This piece joins a sewer crawler's camera head to its hand-set lift. Datum: the head's roll axis at its rear mounting plane; x right, y forward, z up, mm.

- Lift links turn on 8 mm pins at (y -48, z 80) and (-24, 48), in bushes 10 across with flanges 15 x 1. The links' inner faces are 70 apart.
- Head housing: 88 outside, 74 bore, four M4 threads on a 62 circle at 45 degrees.
- Lamp housing on the same plane, centred at z 69; its M4 screws at x ±20, z 73.5, its leads at x 0, z 63.
- Lift lead's socket, M14 x 1, enters from behind at x -20, z 61. Its leads, with plugs that need a 12.5 passage, run to a board at the datum, 58 wide and 30 high, whose plugs need 10 mm behind the plane.
- Gas fill valve M10 x 1.
- Folded, it rests on pads at x ±20, y -36, z 38. The hull lies behind y -30, below z 36.
- 520 N up or down, 133 ahead.
- Tight at 10 m of water.
- 150 a year.

Pivots, sealed faces and wire ducts have to keep their places to each other, so one block of 6061 is milled. At 150 a year a casting would need tooling and the same machining.

The upper part is a solid block 68 wide. Spot faces 0.2 deep under the bush flanges leave 0.2 mm of play to the links. Below it, a disc of 88 matches the head housing. It is only 14 thick, so it hangs in front of the hull's nose.

Wires are the hard part. A 12.5 duct is drilled 78 deep from the top and closed by an M14 plug. A pocket in the front face joins it to the socket's bore and lets the leads be turned down by hand. A rib behind the disc covers the duct. A 60 x 36 pocket, 11 deep, takes the board's plugs.

A spigot of 73.8 centres the housing. Grooves for 1.5 mm O-rings seal it and the lamps. The housing's screws come from behind and lie inside the seal, so they need sealing washers.

CAD program (CadQuery, mm):

```python
"""Carrier. The brief's datum lies at y 238, z 30 here; the axes point the same ways."""

import math
import cadquery as cq

CLEAR = {1.6: 1.8, 2: 2.4, 2.5: 2.9, 3: 3.4, 4: 4.5, 5: 5.5, 6: 6.6, 8: 9}
LEAD = 0.4
CORD, FINE_CORD, FINEST_CORD = 2, 1.5, 1  # O-ring sections
GROOVE = {CORD: (2.6, 1.55), FINE_CORD: (2, 1.15), FINEST_CORD: (1.4, 0.75)}  # width and depth for each section
FILL_THREAD = 10
BASE_X = 34
CARRIER_LEAD = (-20, 91)
LEAD_THREAD = 14
UPPER_PIVOT = (-90, 110)
LOWER_PIVOT = (-66, 78)
LINK_L = 280
BUSH_D = 10
BUSH_FLANGE = (15, 1)
SIDE_PLAY = 0.2
CARRIER_BACK = 198
CARRIER_PLATE = 224
CARRIER_BOTTOM = 68
CARRIER_TOP = 120
DUCT_D, DUCT_THREAD, DUCT_Y, DUCT_RIB, WIRE_POCKET = 12.5, 14, 228, (18, 34, 219), (35, 13, -9.5, 224)  # every duct passes an 8-way plug; rib: width, foot, back; pocket: width, height, middle, floor
HEAD_Y, HEAD_Z, HEAD_D = 238, 30, 88
PLUG_ROOM, PLUG_ROOM_FLOOR, DUCT_L = (60, 36), 227, 78
LAMPS_Z = 99
LAMPS_BOLT = (20, 4.5)
BARREL_ROOM_D = 74
BARREL_BOLT_R = 31
BARREL_SEAL_D = 80
LAMPS_BACK_SEAL = (62, 35, 8)


def polar(r, angle, centre=(0, 0)):
    return centre[0] + r * math.cos(math.radians(angle)), centre[1] + r * math.sin(math.radians(angle))


def square(r, turn=45, centre=(0, 0)):
    """Four places on a bolt circle."""
    return [polar(r, turn + 90 * k, centre) for k in range(4)]


def front(y):
    """The plane across y with x to the right and z up; its normal points to the rear."""
    return cq.Workplane("XZ", origin=(0, y, 0))


def rounded_block(y, centre, w, h, r, depth):
    """A block with round corners that runs from y to the rear."""
    return front(y).center(*centre).rect(w, h).extrude(depth).edges("|Y").fillet(r)


def pivot_bore(y, z):
    """A bore across the carrier, with a lead and a spot face at each end."""
    r, spot = BUSH_D / 2, (BUSH_FLANGE[0] + 1) / 2
    half = [
        (BASE_X - LEAD, r),
        (BASE_X - SIDE_PLAY, r + LEAD - SIDE_PLAY),
        (BASE_X - SIDE_PLAY, spot),  # a spot face gives the links their play
        (BASE_X, spot),
        (BASE_X, 0),
    ]
    return (
        cq.Workplane("XY", origin=(0, y, z))
        .polyline(half + [(-x, h) for x, h in half[::-1]])
        .close()
        .revolve(360, (0, 0), (1, 0))
    )


(y, z), foot = (UPPER_PIVOT[0] + LINK_L, UPPER_PIVOT[1]), HEAD_Z - HEAD_D / 2
length = HEAD_Y - y + 10
neck_z = HEAD_Z + math.sqrt((HEAD_D / 2) ** 2 - BASE_X**2)

carrier = (
    front(HEAD_Y)
    .center(0, HEAD_Z)
    .circle(HEAD_D / 2)
    .extrude(length)
    .union(
        front(HEAD_Y)
        .center(0, (HEAD_Z + CARRIER_TOP) / 2)
        .rect(2 * BASE_X, CARRIER_TOP - HEAD_Z)
        .extrude(length)
    )
    .edges("|Y")
    .edges(cq.selectors.BoxSelector((-BASE_X - 1, y - 11, neck_z - 1), (BASE_X + 1, HEAD_Y + 1, neck_z + 1)))
    .fillet(9)
)
side = (
    cq.Workplane("YZ")
    .polyline([
        (HEAD_Y, foot),
        (HEAD_Y, CARRIER_TOP),
        (y - 10, CARRIER_TOP),
        (y - 10, z - 10),
        (CARRIER_BACK, z - 10),
        (CARRIER_BACK, CARRIER_BOTTOM),
        (CARRIER_PLATE, CARRIER_BOTTOM),
        (CARRIER_PLATE, foot),
    ])
    .close()
    .extrude(HEAD_D, both=True)
    .edges("|X and <Y")
    .fillet(8)
)
carrier = carrier.intersect(side)

# a rib covers the wire duct
half = [
    (DUCT_RIB[0] / 2, DUCT_RIB[1]),
    (DUCT_RIB[0] / 2, CARRIER_BOTTOM),
    (DUCT_RIB[0] + 2, CARRIER_BOTTOM),
    (DUCT_RIB[0] + 2, CARRIER_BOTTOM + 2),
]
rib = (
    front(CARRIER_PLATE)
    .polyline(half + [(-x, h) for x, h in half[::-1]])
    .close()
    .extrude(CARRIER_PLATE - DUCT_RIB[2])
    .edges("|Y and <Z")
    .fillet(6)
    .edges("|Y")
    .edges(cq.selectors.BoxSelector(
        (-DUCT_RIB[0] / 2 - 1, DUCT_RIB[2] - 1, CARRIER_BOTTOM - 1),
        (DUCT_RIB[0] / 2 + 1, CARRIER_PLATE + 1, CARRIER_BOTTOM + 1),
    ))
    .fillet(8.5)
)
carrier = carrier.union(rib)

# pilot for the barrel
carrier = carrier.union(front(HEAD_Y).center(0, HEAD_Z).circle(BARREL_ROOM_D / 2 - 0.1).extrude(-2))

carrier = carrier.cut(pivot_bore(y, z)).cut(pivot_bore(LOWER_PIVOT[0] + LINK_L, LOWER_PIVOT[1]))

# O-ring grooves
wide, deep = GROOVE[FINE_CORD]
carrier = carrier.cut(
    front(HEAD_Y)
    .center(0, HEAD_Z)
    .circle((BARREL_SEAL_D + wide) / 2)
    .circle((BARREL_SEAL_D - wide) / 2)
    .extrude(deep)
)
w, h, r = LAMPS_BACK_SEAL
carrier = carrier.cut(
    rounded_block(HEAD_Y, (0, LAMPS_Z), w + wide, h + wide, r + wide / 2, deep)
    .cut(rounded_block(HEAD_Y, (0, LAMPS_Z), w - wide, h - wide, r - wide / 2, deep))
)

# bolts for the barrel and the lamps
carrier = carrier.cut(
    front(CARRIER_PLATE).pushPoints(square(BARREL_BOLT_R, centre=(0, HEAD_Z))).circle(CLEAR[4] / 2).extrude(-16)
)
carrier = carrier.cut(
    front(HEAD_Y)
    .pushPoints([(s * LAMPS_BOLT[0], LAMPS_Z + LAMPS_BOLT[1]) for s in (-1, 1)])
    .circle(4 / 2)
    .extrude(11)
)

# room for the junction board's plugs
carrier = carrier.cut(rounded_block(HEAD_Y + 2, (0, HEAD_Z), *PLUG_ROOM, 5.5, HEAD_Y + 2 - PLUG_ROOM_FLOOR))

# wire duct, with M14 x 1.5 for its plug
duct_end = CARRIER_TOP - DUCT_L
carrier = carrier.cut(
    front(DUCT_Y)
    .polyline([
        (0, CARRIER_TOP),
        (DUCT_THREAD / 2, CARRIER_TOP),
        (DUCT_THREAD / 2, CARRIER_TOP - 12),
        (DUCT_D / 2, CARRIER_TOP - 12),
        (DUCT_D / 2, duct_end),
        (0, duct_end - 0.3 * DUCT_D),
    ])
    .close()
    .revolve(360, (0, 0), (0, 1))
)

# the socket's tail comes straight out here, and is turned down the duct by hand
carrier = carrier.cut(
    rounded_block(HEAD_Y, (WIRE_POCKET[2], CARRIER_LEAD[1]), *WIRE_POCKET[:2], 5.5, HEAD_Y - WIRE_POCKET[3])
)

# M14 x 1 for the lift lead's socket
carrier = carrier.cut(front(CARRIER_BACK).center(*CARRIER_LEAD).circle(LEAD_THREAD / 2).extrude(-10))
carrier = carrier.cut(front(CARRIER_BACK).center(*CARRIER_LEAD).circle(DUCT_D / 2).extrude(CARRIER_BACK - HEAD_Y))

# M10 x 1 for the head's fill valve; its bore ends in the wire duct
fill = cq.Workplane("YZ", origin=(BASE_X, DUCT_Y, CARRIER_LEAD[1]))
carrier = carrier.cut(fill.circle((FILL_THREAD - 1) / 2).extrude(-BASE_X))
carrier = carrier.cut(
    cq.Workplane("YZ", origin=(BASE_X, DUCT_Y, CARRIER_LEAD[1])).circle(FILL_THREAD / 2).extrude(-10)
)

result = carrier
```
